This is the driven lower half of a gripper jaw. Above it, a servo's 20 mm disc with two M3 threads on a 14 mm circle turns it by 120 degrees; a 4.3 mm screw head stands 0.8 mm out of the disc's centre. The disc's face is 4.5 mm above a fixed panel, and the M3 screws' heads are 2.6 mm high. The jaw must also swing its partner, which pivots 25 mm away, equally in the opposite direction. When shut, both meet midway between the pivots, 40 to 51 mm forward. Two spacers with 3.04 mm spigots carry an upper plate, 4.1 mm inward of the axis and 18.5 and 32.7 mm forward. The servo stalls at 0.165 N m. Quantity: 20,000 a year.

The panel limits the thickness: 4.5 - 2.6 = 1.9 mm is left under the disc. I take 1.5 mm aluminium 5052-H32, which keeps the screw heads 0.4 mm clear.

To swing the partner, the root is a toothed sector that meshes with its equal: module 1.25 and 20 teeth to the circle give the 25 mm. Ten teeth cover 180 degrees, enough for the 120 degree swing. If only the partner is blocked, a tooth carries 0.165 / 0.0125 = 13 N at stall, which is little. The teeth are cut 0.15 mm thin, so that small errors in the pivots' distance don't jam them.

Stamping blanks sector, arm and grip in one stroke, so the teeth stand true to the fingertip. The tip has five rounded teeth at 2.6 mm pitch. The shank is 7.4 mm wide; at its first spacer hole, stall gives only about 8 MPa. A 6 mm eye clears the disc's centre screw. A short slot lies between the spacers.

The model, in CadQuery:

```python
"""Servo forearm."""

import math
import cadquery as cq

M3_CLEAR = 3.2
SHEET = 1.5
SECTOR_MODULE, SECTOR_TEETH, SECTOR_CUT, SECTOR_BACKLASH = 1.25, 20, 10, 0.15
SPACER_HOLE = 3
SHANK_X, SHANK_W, SPACER_YS, JAW_SLOT_W, JAW_SLOT_L = -4.1, 7.4, (-18.5, -32.7), 2.2, 7.2
FLANK_X = -9.2
HEEL = (-11.9, -15.7)
SHOULDER = (11.3, -5.2)
ELBOW_Y, WRIST, TIP_Y = -36.5, (-6, -41.7), -52.1
GRIP_X, GRIP_Y, GRIP_TEETH, GRIP_PITCH, GRIP_FLANK, GRIP_R, GULLET_R = -11.5, -40.4, 5, 2.6, 25, 0.8, 0.5
HORN_HOLE_R = 7
HORN_EYE = 6
HORN_TURN = 54


def polar(r, degrees):
    return r * math.cos(math.radians(degrees)), r * math.sin(math.radians(degrees))


def outline(corners):
    """A closed wire on the XY plane from corners (x, y, radius)."""
    points, ends = [cq.Vector(x, y) for x, y, _ in corners], []
    for k, (_, _, r) in enumerate(corners):
        p = points[k]
        a, b = (points[k - 1] - p).normalized(), (points[(k + 1) % len(points)] - p).normalized()
        half = a.getAngle(b) / 2
        reach = r / math.tan(half)
        ends.append((p + a * reach, p + (a + b).normalized() * (r / math.sin(half) - r), p + b * reach))
    at = ends[0][0]
    wire = cq.Workplane("XY").moveTo(at.x, at.y)
    for start, middle, end in ends:
        if (start - at).Length > 1e-6:
            wire = wire.lineTo(start.x, start.y)
        wire = wire.threePointArc(middle, end)
        at = end
    return wire.close()


def teeth(module, count, angles, shift=0.0, addendum=1.0, backlash=0.03, tip_r=0, root_r=0, two_arcs=False):
    """Corners of 20 degree involute teeth at the given angles; each flank is one arc, or two that meet on the pitch circle."""
    pressure = math.radians(20)
    pitch_r = module * count / 2
    base_r, top, root = pitch_r * math.cos(pressure), pitch_r + module * (addendum + shift), pitch_r - module * (addendum + 0.25 - shift)
    base_half = (module * (math.pi / 2 + 2 * shift * math.tan(pressure)) - backlash) / (2 * pitch_r) + math.tan(pressure) - pressure

    def flank(r):
        roll = math.sqrt(max(r / base_r, 1) ** 2 - 1)
        return cq.Vector(*polar(r, math.degrees(base_half - roll + math.atan(roll)))), cq.Vector(*polar(1, math.degrees(base_half - roll)))

    def arc(r0, r1, foot_r, head_r):
        (foot, way0), (head, way1) = flank(r0), flank(r1)
        knee = foot + way0 * ((head - foot).cross(way1).z / way0.cross(way1).z)
        reach = min((knee - foot).Length - 1.2 * foot_r, (head - knee).Length - head_r, (knee - flank(max(r0, base_r))[0]).Length)
        return knee, 0.9 * reach / math.tan(way0.getAngle(way1) / 2)

    arcs = [arc(root, pitch_r, root_r, 0), arc(pitch_r, top, 0, tip_r)] if two_arcs else [arc(root, top, root_r, tip_r)]
    side = [(flank(root)[0], root_r), *arcs, (flank(top)[0], tip_r)]
    one = [(p.x, -p.y, r) for p, r in side] + [(p.x, p.y, r) for p, r in side[::-1]]
    corners = []
    for angle in angles:
        c, s = polar(1, angle)
        corners += [(x * c - y * s, x * s + y * c, r) for x, y, r in one]
    return corners


def finger():
    """What all four jaw plates share: from the inner flank round the serrated tip to the outer shoulder."""
    inner, outer = SHANK_X - SHANK_W / 2, SHANK_X + SHANK_W / 2
    flank = math.radians(GRIP_FLANK)
    peak = GRIP_X - GRIP_R * (1 / math.sin(flank) - 1)
    gullet = peak + GRIP_PITCH / 2 / math.tan(flank)
    serration = [(peak + 0.5, GRIP_Y - 0.2, GRIP_R)]
    for k in range(1, GRIP_TEETH):
        serration += [(gullet, GRIP_Y - (k - 0.5) * GRIP_PITCH, GULLET_R), (peak, GRIP_Y - k * GRIP_PITCH, GRIP_R)]
    return [(FLANK_X, HEEL[1] + 3, 1), (*HEEL, 1), (inner, HEEL[1] + HEEL[0] - inner, 1), (inner, ELBOW_Y, 1), *serration, (gullet, TIP_Y, 1), (WRIST[0] - 1.6, TIP_Y, 1.5),
            (*WRIST, 1), (outer, ELBOW_Y, 1), (outer, SHOULDER[1] + outer - SHOULDER[0], 1), (*SHOULDER, 1)]


def forearm_outline(quarter):
    """The finger on a toothed sector. The two sectors are cut a quarter pitch to either side, so that the jaws stand alike."""
    pitch = 360 / SECTOR_TEETH
    last = 180 + pitch * (1 + quarter / 4)
    angles = [last - pitch * k for k in reversed(range(SECTOR_CUT))]
    sector = teeth(SECTOR_MODULE, SECTOR_TEETH, angles, addendum=0.8, backlash=SECTOR_BACKLASH, tip_r=0.25, root_r=0.35, two_arcs=True)
    return finger() + [(*polar(11.4, 6), 8)] + sector + [(FLANK_X, -7, 1.5)]


SERVO_FOREARM_OUTLINE = forearm_outline(1)
SPACERS = [(SHANK_X, y) for y in SPACER_YS]
JAW_SLOT = (SHANK_X, sum(SPACER_YS) / 2)
HORN_SCREWS = [polar(r, HORN_TURN) for r in (HORN_HOLE_R, -HORN_HOLE_R)]

arm = outline(SERVO_FOREARM_OUTLINE).extrude(SHEET)
cutouts = (
    cq.Workplane("XY")
    .pushPoints([JAW_SLOT]).slot2D(JAW_SLOT_L, JAW_SLOT_W, 90)
    .extrude(SHEET)
    .pushPoints(SPACERS).circle(SPACER_HOLE / 2)
    .extrude(SHEET)
    .pushPoints(HORN_SCREWS).circle(M3_CLEAR / 2)
    .extrude(SHEET)
    .pushPoints([(0, 0)]).circle(HORN_EYE / 2)
    .extrude(SHEET)
)

result = arm.cut(cutouts)
```
